A driving toy has a green light strip across its front, lit by one lamp. Design the strip's window. Datum: the outer face of the front wall, at the opening's centre.

- The wall is 1.7 mm thick and split 1.5 mm above the datum, and leans back by 2 degrees below the split and by 1 degree above it; the two shells close round the window from above and below.
- Opening: 39.2 × 9.2 mm, its corners cut off by about 4 mm along and 2.5 mm up.
- Two posts stand 3.1 mm behind the datum, 13 to 14.4 mm either side of centre, and reach from the floor to 1 mm above centre.
- Inside there is room 5.3 mm below centre, 5 mm above it, and 12 mm back from the datum.
- Lamp: 5 mm round, with a 5.8 mm collar 7.6 mm behind its tip, on the centre line. The window carries it.
- Nothing may stand more than 0.3 mm proud of the wall, and a child must not be able to push or pull the window out.
- Indoor use; 150,000 a year.

The window must pass light, hold its lamp and stay in without fasteners. Clear polystyrene, injection moulded, is cheap and takes a polished surface.

The front is 39 × 9 mm, so it has 0.1 mm all round in the opening. Behind the wall it grows into a 40.6 × 10.2 mm flange. That can't pass the opening, so closing the shells traps it against a pull. Against a push, the two posts stand 0.1 mm behind it. The pockets described below end 12.5 mm from the centre, short of the posts, which so meet the full flange up to their tops. Pushed at the top, the window's upper edge can go back only 0.4 mm, and it stands 1.2 mm deep in the wall. If the pockets ran on to 15 mm, the posts would stop only the lowest 2.3 mm of the flange. The window could then tip by almost 8 degrees and its upper edge go back the whole 1.2 mm, with only the 0.1 mm fit in the opening left to hold it.

Eight upright ribs at 4.4 mm pitch break up the bright spot of the single lamp. They stand 0.5 mm off the face and end 0.1 mm behind the wall's outer face at the split; at their feet, where the wall leans back, they are 0.1 mm proud. The flange has play before it, 0.16 mm at the foot and 0.34 mm at the top, so the window can slide forward until the ribs stand 0.27 mm proud, within the 0.3 mm allowed. Ribs 0.6 mm high would end flush with the wall at the split, but could come to stand 0.37 mm proud.

The lamp sits in a 7.6 mm round socket on the back. Its bore is 5.18 mm at the mouth and narrows slightly inward, which leaves room for glue. One millimetre of plastic remains in front of the tip. Two shallow pockets beside the socket thin the strip from 2.4 to 1.3 mm, so that it cools more evenly. Beyond them, 7 mm at each end of the front stays 2.4 mm thick, to meet the posts.

The part in CadQuery (millimetres):

```python
"""Lens. Ribbed light strip; its flange lies behind the front wall and its socket holds a 5 mm lamp.
The brief's datum lies at (0, -2.5, 11); x runs along the strip, y back into the toy and z up."""

import cadquery as cq


def both(half):
    """A symmetric outline from its half at x >= 0."""
    return [*half, *[(-x, z) for x, z in half[::-1] if x]]


WALL, PIN_DRAFT = 1.7, 0.6
GLUE = 0.06
FRONT = -2.5
LENS = both([(15.5, 6.5), (19.5, 9), (19.5, 13), (15.5, 15.5)])
LENS_Z, LENS_RIB_PITCH = 11, 4.4

strip = cq.Workplane("XZ", origin=(0, FRONT + WALL + 0.4, 0)).polyline(LENS).close().extrude(WALL - 0.2)
flange = (
    cq.Workplane("XZ", origin=(0, 0.5, 10.8))
    .rect(40.6, 10.2)
    .extrude(0.5 - (FRONT + WALL + 0.4))
    .edges("|Y")
    .fillet(3)
)
socket = cq.Workplane("ZX", origin=(0, 0.4, LENS_Z)).circle(7.6 / 2).extrude(6.4, taper=PIN_DRAFT)

# the ribs end 0.1 behind the datum, since the flange's play lets them come forward
ribs = (
    cq.Workplane("XZ", origin=(0, FRONT + 0.8, LENS_Z))
    .rarray(LENS_RIB_PITCH, 1, 8, 1)
    .rect(1.2, 8)
    .extrude(0.7, taper=10)
)

lamp = cq.Workplane("XZ", origin=(0, 6.8, LENS_Z)).circle((5 + GLUE + 0.12) / 2).extrude(7.7, taper=PIN_DRAFT)

# the pockets end short of the posts, which back the full flange
pocket = cq.Sketch().rect(7.7, 6).vertices().fillet(1).reset()
pockets = [
    cq.Workplane("XZ", origin=(x, 0.5, LENS_Z)).placeSketch(pocket).extrude(1.1, taper=2)
    for x in (-8.65, 8.65)
]

lens = strip.union(flange).union(socket).union(ribs).cut(lamp)
for tool in pockets:
    lens = lens.cut(tool)

result = lens
```
